A humanoid's hip drive, 84 mm across, hangs in the side of the pelvis on this piece, which must pass on 140 N m of drive torque and up to 140 N m of tilt; the robot works indoors, and 300 are needed a year. From the centre of the drive's front face, with x up and y forward, the drive has six M4 threads (from 30 degrees off x) and three 3 mm dowels (from 0) on a 77 mm circle, and its bearing's outer ring, 57.5 to 70 mm across, stands 0.15 mm proud and must be clamped, while a 57 mm hub turns through the middle. The pelvis core meets the same plane with an 84.6 mm bore and four M4 threads at (±37.5, ±27.5); beyond y = ±32 its face is 2.2 mm lower, and a cover's rim of 104 mm bore surrounds it all; 5.2 mm out from the plane its lip turns in to 84.6 mm across, and nothing under it may stand higher.

Torque and tilt pass from a round drive into a flat face, so this is a disc, turned from 7075: 103.4 mm across and 5 mm thick. Its 58.5 mm hole clears the hub, and the face round it clamps the bearing ring. All ten screws are countersunk, and the dowels take the drive's torque into the plate.

I don't want that torque on the four outer screws. Two keys, 2 mm high, are milled on the back and drop over the core's edges at y = ±32. Their lands sit about 33 mm above and below the axis, so 140 N m presses with 140 / 0.066 = 2.1 kN. On a land of about 11 × 2 mm that is roughly 100 MPa, well within the alloy.

The keys' inner arcs are bored to 84 mm and centre the drive as well.

CAD program (FreeCAD, mm):

```python
"""Hip plate. Two keys on its back centre the module, and bear on the core in front and behind, 64 apart: the hip's torque does not rest on the screws."""

import math
import FreeCAD as App
import Part
from FreeCAD import Vector

M4_CLEAR, M4_SINK = 4.5, 8.96  # clearance hole, ISO 10642 head
SLIP = 0.04


def ring_of(count, radius, first=0.0):
    return [(radius * math.cos(a), radius * math.sin(a)) for a in (math.radians(first + 360 * k / count) for k in range(count))]


def holes(spots, d, z0, z1):
    return [Part.makeCylinder(d / 2, z1 - z0, Vector(x, y, z0)) for x, y in spots]


def sink(spots, top, grip, reach=0.1):
    """The holes for a set of countersunk screws in the piece under their heads, open this far above them."""
    clear, wide = M4_CLEAR / 2, M4_SINK / 2
    neck, floor = top + clear - wide, top - grip - 0.1
    tools = []
    for x, y in spots:
        shank = Part.makeCylinder(clear, neck - floor, Vector(x, y, floor))
        head = Part.makeCone(clear, wide + reach, top + reach - neck, Vector(x, y, neck))
        tools.append(shank.fuse(head))
    return tools


HOUSING_DOWEL, DOWEL_FIT = (3, 8, 4.5), 0.02  # three take the torque of a large module into its link: across, long, and how deep in the housing; their play in the link

MODULE_D = 84
ROLLER = (45, 70, 10)  # the output bearing's bore, outside and width
RING = 5  # the thickness of the plate that the module is bolted to
RING_COUNT, RING_R = 6, 38.5
RACE_R = (ROLLER[0] + ROLLER[1]) / 4  # of the rollers' track

WALL = 2
HIP_RIM = 54
PLATE_EARS = [(37.5, 27.5), (37.5, -27.5), (-37.5, 27.5), (-37.5, -27.5)]
CORE_HALF = 32
PLATE_KEY = (100, 2)

plate = Part.makeCylinder(HIP_RIM - WALL - 0.3, RING)

# The keys: a ring around the module's sleeve, open across the core
half = CORE_HALF + SLIP / 2
keys = Part.makeCylinder(PLATE_KEY[0] / 2, PLATE_KEY[1], Vector(0, 0, -PLATE_KEY[1]))
keys = keys.cut(Part.makeCylinder(MODULE_D / 2, PLATE_KEY[1] + 2, Vector(0, 0, -PLATE_KEY[1] - 1)))
keys = keys.cut(Part.makeBox(120, 2 * half, PLATE_KEY[1] + 2, Vector(-60, -half, -PLATE_KEY[1] - 1)))
part = plate.fuse(keys).removeSplitter()

# The way for the next link's hub, the ring of countersunk screws, and the holes for the dowels
tools = holes([(0, 0)], 2 * (RACE_R + 0.5), -0.1, RING + 0.1)
tools += sink(ring_of(RING_COUNT, RING_R, 180 / RING_COUNT), RING, RING)
tools += holes(ring_of(3, RING_R), HOUSING_DOWEL[0] + DOWEL_FIT, -0.1, RING + 0.1)
tools += sink(PLATE_EARS, RING, RING)

result = part.cut(tools).removeSplitter()
Part.show(result)
```
